The right front wing of a small drone needs a control flap behind its hinge line. Take the inner end of that line as origin and measure outboard along it, in mm.

The opening in the wing runs from −0.5 to 115.8. At the hinge the wing is 8.1 thick at the inner end and 7.0 at the outer. Behind it 21.5 and 14.6 of wing remain, ending in an edge 1 thick. The flap continues that shape and turns 20° each way. The wing's edge ahead of it is hollowed round the hinge, 0.5 outside the wing's half thickness.

Two fixed 2 mm steel pins reach 13 into the flap, one from each end. A lever 1.5 thick is bonded in from below, 8 from the inner end; its root lies 2 to 10 behind the hinge and reaches up to hinge level. It brings 0.5 N m at most. Outdoors in snow; 20 a year.

Air load is small: about 2,080 mm² at the cruise pressure of 627 Pa is 1.3 N. The servo's 0.5 N m at the lever is the larger load, and a section 7 to 8 mm deep can be solid without much mass. Sintered PA12 gives the tapering shape directly, and its surface runs well on steel.

The front is a cone centred on the hinge, 0.2 mm inside the wing's surface. That leaves an even 0.7 mm to the hollow in the wing at every angle, so the gap never opens or binds.

The pin holes are reamed to 2.05 mm in a jig after printing, because printed holes of this size are too rough for a hinge. They go 16 mm deep, past the pins' ends. The lever's slot is 1.8 mm wide and starts 1.85 mm behind the axis, so it misses the pin hole, and it stops at hinge level to leave the top skin whole.

The model, in CadQuery:

```python
"""Front flap right.

Drawn where it hangs in the aircraft: x points to the right wing tip, y to the nose, z up.
The inner end of the hinge line, the brief's origin, is at (162, 346.9, 48.3); the outer end is at (276, 362.2, 40.6).
"""

from math import cos, pi, radians, sqrt, tan
import cadquery as cq


class Station:
    """A section of the wing loop: the spar's place, chord, leading edge ahead of the spar, thickness, incidence and camber."""

    def __init__(self, x, y, z, chord, lead, thick, incidence, camber):
        self.x, self.y, self.z = x, y, z
        self.chord, self.lead, self.thick = chord, lead, thick
        self.incidence, self.camber = incidence, camber


CAMBER = 0.03  # share of the chord, highest at the spar
FRONT_ROOT = (150, 400, 55, 106, 29, 17, 4.5, CAMBER)
FRONT_KINK = (288, 393, 43, 66, 23, 14, 4.5, CAMBER)
TRAILING_EDGE = 1
SPAN = (162, 276)
HINGE = 0.79
HORN = 170
HINGE_PIN_L = 24
PIN_FREE = 2.05
SERVO_T = 8
SERVO_REACH = 25
ARM_T = 1.5
HORN_W = 8
HORN_TOP = 0
HORN_AT = -2
COVER_T = 0.8


def rod(start, way, length, d):
    """A round bore from a point along a direction."""
    return cq.Workplane(cq.Plane(start, normal=way)).circle(d / 2).extrude(length)


def block(xs, ys, zs, on):
    """A pad or pocket between limits on a plane's three axes."""
    corner = on.toWorldCoords((xs[0], ys[0], zs[0]))
    sizes = (v[1] - v[0] for v in (xs, ys, zs))
    return cq.Workplane(cq.Plane(corner, on.xDir, on.zDir)).box(*sizes, centered=False)


def both(v):
    return -v, v


def root_wing(x):
    share = (x - FRONT_ROOT[0]) / (FRONT_KINK[0] - FRONT_ROOT[0])
    return Station(*((1 - share) * a + share * b for a, b in zip(FRONT_ROOT, FRONT_KINK)))


def spot(s, ahead=0, above=0):
    """A point of a section, measured from the spar along the mean line and above it."""
    droop = s.camber * s.chord * (ahead / (s.lead if ahead > 0 else s.chord - s.lead)) ** 2
    return cq.Vector(s.x, s.y + ahead, s.z + above + ahead * tan(radians(s.incidence)) - droop)


def half_depth(u, thick):
    """NACA four-digit thickness at the share u of the chord, with a blunt trailing edge."""
    return 5 * thick * (0.2969 * sqrt(u) - 0.126 * u - 0.3516 * u**2 + 0.2843 * u**3 - 0.1036 * u**4) + TRAILING_EDGE / 2 * u**2


def profile(chord, thick):
    """Points (behind the leading edge, above the chord) round an aerofoil."""
    shares = [1 - cos(k * pi / 18) for k in range(1, 10)]
    upper = [(u * chord, half_depth(u, thick)) for u in shares]
    return [*upper[::-1], (0, 0), *((back, -up) for back, up in upper)]


def section(s):
    points = [spot(s, s.lead - back, up) for back, up in profile(s.chord, s.thick)]
    skin = cq.Edge.makeSpline(points, parameters=list(range(len(points))))
    return cq.Wire.assembleEdges([skin, cq.Edge.makeLine(points[-1], points[0])])


def hinge_point(x):
    s = root_wing(x)
    return spot(s, s.lead - HINGE * s.chord)


# Both planes stand on the hinge at the pushrod, X outboard: Y of hinge runs along the chord, Y of servo to the servo's axis.
inner, outer = (hinge_point(x) for x in SPAN)
axis = (outer - inner).normalized()
origin = hinge_point(HORN)


def toward(point):
    return cq.Plane(origin, axis, axis.cross(point - origin))


s = root_wing(HORN)
hinge = toward(spot(s))
share = HINGE - SERVO_REACH / s.chord
servo = toward(spot(s, s.lead - share * s.chord, SERVO_T / 2 + COVER_T - half_depth(share, s.thick)))
ends = [(p - origin).dot(axis) for p in (inner, outer)]


def nose(grow, gap):
    """The cone round the hinge that follows the wing's thickness."""
    radii = [half_depth(HINGE, root_wing(x).thick) + grow for x in SPAN]
    cone = cq.Solid.makeCone(*radii, ends[1] - ends[0] + 2 * gap)
    return cone.moved(cq.Location(cq.Plane(inner - axis * gap, hinge.yDir, axis)))


wing = cq.Solid.makeLoft([section(root_wing(SPAN[0] - 10)), section(root_wing(SPAN[1] + 10))])
result = (
    cq.Workplane(obj=wing)
    .intersect(block(ends, (-40, 0), both(15), hinge), clean=False)
    .union(cq.Workplane(obj=nose(-0.2, -0.2)), clean=False)
)
for end, way in ((inner, 1), (outer, -1)):
    start = end + axis * (way - HINGE_PIN_L / 2 - 3)
    result = result.cut(rod(start, axis, HINGE_PIN_L + 6, PIN_FREE), clean=False)
result = result.cut(
    block(both(ARM_T / 2 + 0.15), (HORN_AT - HORN_W - 0.15, HORN_AT + 0.15), (-10, HORN_TOP), servo),
    clean=False,
)
```
